- This is the sliding member of a height-adjustable back strut that carries a shoulder linkage. Datum: its lower end.
- It runs in a guide of 16.2 mm bore, over 120 mm of travel.
- A plug butts against the lower end; its 11.8 mm stem reaches 60 mm inside and houses a sprung button. The button is 6 mm, with a 7.2 mm rim that must stay in, and comes out to the rear at 50 mm.
- Two 4 mm dowels pass through tube and stem from front to rear, at 6 and 16 mm, and must sit tight.
- The strut head's rim rests on the top, at 297.3 mm. Its 12.8 mm stem and a shaft end reach 33 mm down; a 3 mm pin crosses from side to side, 15 mm below the top.
- Bending: 22 N m at the head, repeated with every lift.
- Sweat and rain; 1,000 a year.

The worst place is the head's cross pin. There the tube is bored to 13 mm and loses two 3 mm holes at its sides, which leaves about 168 mm³. Counting the tube alone, 22 N m gives 131 MPa, and roughly three times that, 390 MPa, at a hole's edge. 6061-T6 yields at about 275 MPa, so I take 7075-T6, at about 500. Its life under repeated lifts is to be tested. The anodising stays thin, since a thick layer starts fatigue cracks.

Drawn tube of 16 mm with a 2 mm wall is sawn to 297.3 mm and drilled in a jig. Its 12 mm bore takes the plug's stem as it is. Only the top 35 mm are opened to 13 mm, for the head.

The button's hole is 6.2 mm and in the rear wall only: the button passes and its 7.2 mm rim doesn't. The dowel holes are reamed to 3.98 mm for a press fit, and lie near the free end, where bending is least.

The model, in CadQuery:

```python
"""Upper tube, at the strut's full height. z runs up from the ball joint at the strut's foot, so the tube's lower end lies at z = 170; the rear is -y."""

import cadquery as cq

HEIGHT_MAX, HEIGHT_STEP, HEIGHT_HOLES = 495, 20, 7  # full height, from the foot's ball joint to the shoulder link's middle; pitch and number of the lock holes
HEIGHT_TRAVEL, OVERRUN = HEIGHT_STEP * (HEIGHT_HOLES - 1), 1  # the stops lie beyond the end holes, so that the button always finds them
UPPER_D = 16
UPPER_WALL = 2
UPPER_BORE = UPPER_D - 2 * UPPER_WALL
TOP_HOLE = 220
PLUG_TOP = 41
PIN_D = 3
GLIDE_FROM = PLUG_TOP + HEIGHT_TRAVEL + OVERRUN
GLIDE_HEAD = 8
DOWEL_D = 4
DOWEL_SEAT = DOWEL_D - 0.02
KEY_PINS = [GLIDE_FROM + GLIDE_HEAD + z for z in (6, 16)]
BUTTON_D = 6
BUTTON_HOLE = BUTTON_D + 0.2
HEAD_SEAT, HEAD_SEAT_L = 13, 35  # in the upper tube's top
HEAD_RIM = 5
HEAD_PIN = 15
FLANGE_T = 1
SHIM_T = 0.5
FLANGE_GAP = 0.2
LINK_H = 42
STACK = LINK_H / 2 + FLANGE_GAP + FLANGE_T + SHIM_T  # half the height of a boss with bearings and shims

HEAD_TOP = -STACK  # the head's shoulder, from the link's middle
UPPER_FROM = GLIDE_FROM + GLIDE_HEAD
UPPER_TO = HEIGHT_MAX + HEAD_TOP - HEAD_RIM

tube = (
    cq.Workplane("XY", origin=(0, 0, UPPER_FROM))
    .circle(UPPER_D / 2)
    .circle(UPPER_BORE / 2)
    .extrude(UPPER_TO - UPPER_FROM)
    .faces(">Z")
    .workplane()
    .hole(HEAD_SEAT, HEAD_SEAT_L)
)

head_pin = cq.Workplane("YZ").moveTo(0, UPPER_TO - HEAD_PIN).circle(PIN_D / 2).extrude(UPPER_D, both=True)
key_pins = cq.Workplane("XZ").pushPoints([(0, z) for z in KEY_PINS]).circle(DOWEL_SEAT / 2).extrude(UPPER_D, both=True)
button_hole = cq.Workplane("XZ").moveTo(0, TOP_HOLE).circle(BUTTON_HOLE / 2).extrude(UPPER_D)  # in the rear wall only

result = tube.cut(head_pin).cut(key_pins).cut(button_hole)
```
